Collects the current of three diodes in a rectifier module and leads 300 A DC to the plus screw. Datum: that screw's axis; x along the diode row, y rearwards, z from the heat sink.

- Solderable pads, 20.5 x 22 mm, at x −0.5, 25 and 50.5, y 28, z 4.63 with solder. Diodes with 16.5 mm square feet stand on this part at the same x, y 26.
- The pads move apart with heat.
- A phase strap runs along y at x −0.5, up to z 12.3. It slides in from behind; keep 2 mm away.
- A housing boss above it ends at z 17.5. The housing wall is at x −14.8.
- Housing top at z 30, slot 21.5 x 2 mm at y 11.8, M8 nut under the screw. The housing is lowered over this part.
- Hard resin at z 18.5 to 26.5, in a housing sleeve 24.5 mm wide inside, must hold it against cable pull. The sleeve's walls start at z 17, where it is open from y 8.9 to 13.1.
- 50,000 a year.

The first phase strap lies between the diode row and the screw, so the conductor has to go over it. The rail's end rises as a leg at x −13.25 and turns back as a bridge at z 15.5. The bridge clears the strap's arch by 2.4 mm, the boss above by 1.2 mm and the sleeve's lower end by 0.4 mm at the riser's bend, and it is open to the rear for the strap to slide in.

Rail, leg, bridge, riser and tab are one nickel-plated copper strip, 1.5 mm thick and 21 mm wide, from a progressive die. It carries 300 / 31.5 = 9.5 A/mm², and 11 between the fold's notches.

The rail has three flat pads, each 0.5 mm inside its solder area, with humps between them that flex as the pads move apart.

The tab stays upright to pass the slot, then folds over the nut. Its hole is oblong, 9.6 x 8.4 mm. Two 1 mm ears on the riser grip the resin.

The model, in OpenSCAD:

```openscad
// Plus terminal. Its foot is the plus rail, whose end rises and turns back as a bridge over the first phase strap.

$fn = 96;

TOP_Z = 30;
BASE_T = 3;
DC_HOLE = 8.4;
DC_WIDTH = 21;
DC_REACH = 11.8;
DC_CLIP = 1.8;
PHASE_PITCH = 25.5;
DC_X = 25;
DC_Y = -17.5;
STRIP_T = 1.5;
FOLD_R = 1.5;                   // the plated tab folds over one thickness
TAB_NOSE = 10;                  // from the screw's axis to the tab's end
BEND_R = 1.2;                   // bends made in the die, before plating
HOLE_STRETCH = 1.2;             // the oblong hole finds the nut after folding
NOTCH = 1.5;                    // the tab folds between these notches
NOTCH_L = 5;
NOTCH_R = 0.75;
NOTCH_Z = 27.7;
PLUS_Y = 10.5;
RAIL_W = DC_WIDTH;              // a rail is three pads with humps between them
PAD_L = 19.5;
HUMP_RISE = 1.8;
FOIL_T = 0.3;
TILE_T = 0.63;
SOLDER_T = 0.2;                 // under and over each clad tile
BRIDGE_Z = 15.5;                // plus terminal over the first strap
EAR = 1;                        // the epoxy grips two ears on each riser
EAR_L = 3;
EAR_Z = 22.5;
TILE_Z = BASE_T + SOLDER_T + FOIL_T;
RAIL_Z = TILE_Z + TILE_T + FOIL_T + SOLDER_T;
MID_R = BEND_R + STRIP_T / 2;
FOLD_MID_R = FOLD_R + STRIP_T / 2;
PHASE_X = [-PHASE_PITCH, 0, PHASE_PITCH];
RAIL_MID = RAIL_Z + STRIP_T / 2;
RAIL = [for (x = PHASE_X, p = [[-PHASE_PITCH / 2, HUMP_RISE], [-PAD_L / 2, 0], [PAD_L / 2, 0]])
    [x + p[0], RAIL_MID + p[1]]];
PLUS_PATH = [[PLUS_Y + RAIL_W / 2 - DC_Y, BRIDGE_Z], [DC_REACH, BRIDGE_Z]];
LEG_PATH = concat([[0, BRIDGE_Z], [RAIL[0][0] + DC_X, BRIDGE_Z]],
                  [for (p = RAIL) [p[0] + DC_X, p[1]]]);
eps = 0.01;

function heading(a, b) = atan2(b[1] - a[1], b[0] - a[0]);
function along(h) = [cos(h), sin(h)];
function left(h) = [-sin(h), cos(h)];

// One side of a strip: the path with rounded corners, moved d to its left.
function side(path, radii, d) = let (n = len(path)) concat(
    [path[0] + d * left(heading(path[0], path[1]))],
    [for (i = [1 : n - 2])
        let (h = heading(path[i - 1], path[i]),
             turn = (heading(path[i], path[i + 1]) - h + 540) % 360 - 180,
             r = radii[i],
             bend = sign(turn) * r,
             centre = path[i] - r * tan(abs(turn) / 2) * along(h) + bend * left(h),
             steps = ceil(abs(turn) / 360 * $fn))
        for (k = [0 : steps]) centre - (bend - d) * left(h + turn * k / steps)],
    [path[n - 1] + d * left(heading(path[n - 2], path[n - 1]))]);

module bent_strip(path, width, fold = []) {
    points = concat(path, fold);
    radii = [for (i = [0 : len(points) - 1]) i < len(path) ? MID_R : FOLD_MID_R];
    right_side = side(points, radii, -STRIP_T / 2);
    left_side = side(points, radii, STRIP_T / 2);
    linear_extrude(width, center = true)
        polygon(concat(right_side, [for (i = [len(left_side) - 1 : -1 : 0]) left_side[i]]));
}

module rounded_rectangle(w, l, r) {
    offset(r) square([w - 2 * r, l - 2 * r], center = true);
}

// On both long edges of the strip, at a height y of the sketch
module both_edges(y) {
    for (x = [-DC_WIDTH / 2, DC_WIDTH / 2])
        translate([x, y]) children();
}

module on_riser() {
    translate([0, DC_REACH, 0]) rotate([90, 0, 0])
        linear_extrude(2 * STRIP_T, center = true) children();
}

// A strip along the path, its riser, and the tab folded over the nut.
module terminal() {
    tab_z = TOP_Z + STRIP_T / 2;
    fold = [[DC_REACH, tab_z], [-TAB_NOSE, tab_z]];

    difference() {
        rotate([90, 0, 90]) bent_strip(PLUS_PATH, DC_WIDTH, fold);
        translate([0, 0, tab_z]) linear_extrude(2 * STRIP_T, center = true) {
            hull()
                for (y = [-HOLE_STRETCH / 2, HOLE_STRETCH / 2])
                    translate([0, y]) circle(d = DC_HOLE);
            both_edges(-TAB_NOSE) circle(DC_CLIP, $fn = 4);       // clipped corners
            both_edges(DC_REACH - FOLD_MID_R - NOTCH_R + NOTCH_L / 2)
                rounded_rectangle(2 * NOTCH, NOTCH_L, NOTCH_R);
        }
        on_riser() both_edges(NOTCH_Z + NOTCH_L / 2)
            rounded_rectangle(2 * NOTCH, NOTCH_L, NOTCH_R);
    }

    // ears, as thick as the riser
    intersection() {
        rotate([90, 0, 90]) bent_strip(PLUS_PATH, DC_WIDTH + 4 * EAR, fold);
        on_riser() both_edges(EAR_Z) rounded_rectangle(2 * EAR, EAR_L, NOTCH_R);
    }
}

// Fillet in the corner between the terminal strip and the bridge
module crotch() {
    translate([-DC_WIDTH / 2, PLUS_Y - RAIL_W / 2 - DC_Y, BRIDGE_Z])
        linear_extrude(STRIP_T, center = true)
            difference() {
                translate([-NOTCH_R, -NOTCH_R]) square(NOTCH_R + eps);
                translate([-NOTCH_R, -NOTCH_R]) circle(NOTCH_R);
            }
}

union() {
    terminal();
    translate([0, PLUS_Y - DC_Y, 0]) rotate([90, 0, 0]) bent_strip(LEG_PATH, RAIL_W);
    crotch();
}
```
